Design the upper insulator of a bushing that brings 722 A at 400 V out through the steel cover of an oil-filled transformer, into damp, dusty air. Heights are from the cover's upper face: the cover is 8 mm thick with a 56 mm hole, a gasket of 100 x 70 mm and 3 mm thick lies on it, and below it a second insulator has a socket 57 mm wide that ends at -28 mm. A 30 mm copper stem runs through the middle and carries a screwed cap, 58 mm wide and 22 mm high, which presses the insulator down and must stay below a nut at 95 mm; in a recess under the cap, a rubber ring of 41 x 30 mm and 8 mm high is squeezed to 6.4 mm between the cap, the stem and the insulator's top; the oil is tested at 0.35 bar, the bushings stand 120 mm apart, and 800 are needed a year.

Porcelain insulates, stands hot oil and damp, and is strong in compression, which is how the cap loads it. The shape is round throughout, so it is turned before it is glazed and fired. Firing shrinks it, so the fits are loose: a 32 mm bore on the 30 mm stem, and a 54 mm neck in the 56 mm hole.

The neck reaches 25 mm below the cover's face, into the lower insulator's socket. The two overlap, so no straight path leads from the stem to the edge of the hole.

A flange 100 mm wide presses the gasket from 3 to 2.5 mm, and a 70 mm step centres it. That step ends 0.5 mm above the cover, so the load goes through the gasket and the porcelain never bears on steel.

The top lies at 70 mm, which puts the cap's upper face at 92 mm, clear of the nut. It is flat, because oil rises in the bore round the stem and the rubber ring must stop it there. One shed, 104 mm across, is there to interrupt a film of water or dirt, and leaves 16 mm to the next bushing. Its underside falls 2 mm, from 42 mm at the body to 40 mm at the rim, so drops fall off at the rim. With the rim's lower edge at 43 mm it would fall 1 mm the other way, and drops could run back inward.

The model, in build123d:

```python
"""LV porcelain."""

import math
from build123d import *

LV_PORCELAIN_H = 70


def point(axis, u, v, level):
    return Vector({"X": (level, u, v), "Y": (u, level, v), "Z": (u, v, level)}[axis])


def outline(axis, corners, level):
    """A closed sketch; a third number rounds that corner."""
    spots, ends, edges = [point(axis, c[0], c[1], level) for c in corners], [], []
    for k, (corner, p) in enumerate(zip(corners, spots)):
        radius = corner[2] if len(corner) > 2 else 0
        back, on = (spots[k - 1] - p).normalized(), (spots[(k + 1) % len(spots)] - p).normalized()
        half = math.radians(back.get_angle(on)) / 2
        ends.append((p + back * (radius / math.tan(half)), p + on * (radius / math.tan(half))))
        if radius:
            edges.append(Edge.make_three_point_arc(ends[k][0], p + (back + on).normalized() * (radius / math.sin(half) - radius), ends[k][1]))
    edges += [Edge.make_line(a[1], b[0]) for a, b in zip(ends, ends[1:] + ends[:1]) if (a[1] - b[0]).length > 1e-6]
    return Face(Wire.combine(edges)[0])


def turned(profile, mode=Mode.ADD):
    """A revolve of (radius, z) about z."""
    revolve(outline("Y", profile, 0), Axis.Z, mode=mode)


def sheds(core, reach, heights, root=14, radius=2):
    """The outline of an insulator's sheds, going up. Each underside falls toward the rim, where water drips off."""
    return [(*p, radius) for z in heights for p in ((core, z), (reach, z - 2), (reach, z + 6), (core, z + root))]


with BuildPart() as piece:
    turned([(16, -25), (27, -25), (27, 0.5), (35, 0.5), (35, 2.5), (50, 2.5), (50, 20, 4), (38, 26, 4), *sheds(38, 52, [42]), (38, LV_PORCELAIN_H, 4), (16, LV_PORCELAIN_H)])

result = piece.part
```
